Beside a robot's vertical tool shaft run two of these, 600 a year, tying a plate near the tool to the carriage that lifts it by 400 mm. Heights count from the tie plate's underside: the plate clamps a 16 mm diameter over its full 21 mm, and the carriage has a socket of 16.5 mm bore from 652 to 682 mm, with a 6.6 mm screw hole through its roof. In between, a linear ball bush for 16 mm shafts, 70 mm long, rolls along the part from 114 to 584 mm and presses sideways with up to 170 N; the lower part runs in the open, in a dry hall.

The bush's balls run directly on this surface, so it has to be hard and ground. I take hardened, chromed shaft stock at 16 h6. The chrome also protects the length that is out in the open.

One diameter from end to end keeps the work to cutting off, facing and one threaded hole. The length is 682 mm, from the tie plate's underside to the roof of the socket.

An M6 thread, 16 mm deep, goes into the upper end, and a screw through the carriage pulls the rod tight against the roof. The socket is 0.5 mm wider than the rod, so the rod can find its place from the bush before that screw is tightened. The lower end stays plain, because the tie plate grips it.

Both ends have a 1 mm chamfer, so the rod enters the bush without harming its balls.

The part in CadQuery (millimetres):

```python
"""Guide rod."""

import cadquery as cq

PITCH = {3: 0.5, 4: 0.7, 5: 0.8, 6: 1, 8: 1.25, 10: 1.5, 12: 1.75}  # ISO 261 coarse threads

STROKE = 400
LIFT_SHELF = 88
ROD_D = 16
ROD_SOCKET = 30
TIE_Z = -120
LIFT_BASE_T = 27
BUFFER_H = 20
BUFFER_SEAT = (30, 4)
OVERRUN = 1  # from each end of the stroke to its buffers
BUFFER_PROUD = BUFFER_H - BUFFER_SEAT[1]
LIFT_TOP = LIFT_SHELF + LIFT_BASE_T
CARRIAGE_Z = LIFT_TOP + BUFFER_PROUD + OVERRUN + STROKE
ROD_L = CARRIAGE_Z + ROD_SOCKET - TIE_Z

# Blind tapped hole in the rod's end
TAP_D = 6
TAP_DEPTH = 16
TAP_CORE = round(TAP_D - PITCH[TAP_D] + 0.01, 1)
TAP_DRILLED = TAP_DEPTH + 3 * PITCH[TAP_D]

# Ground and chromed shaft, 16 h6
result = (
    cq.Workplane("XY")
    .circle(ROD_D / 2)
    .extrude(ROD_L)
    .edges("%CIRCLE")
    .chamfer(1)
    .faces(">Z")
    .workplane(origin=(0, 0, ROD_L))
    .cboreHole(TAP_CORE, TAP_D, TAP_DEPTH, depth=TAP_DRILLED)
)
```
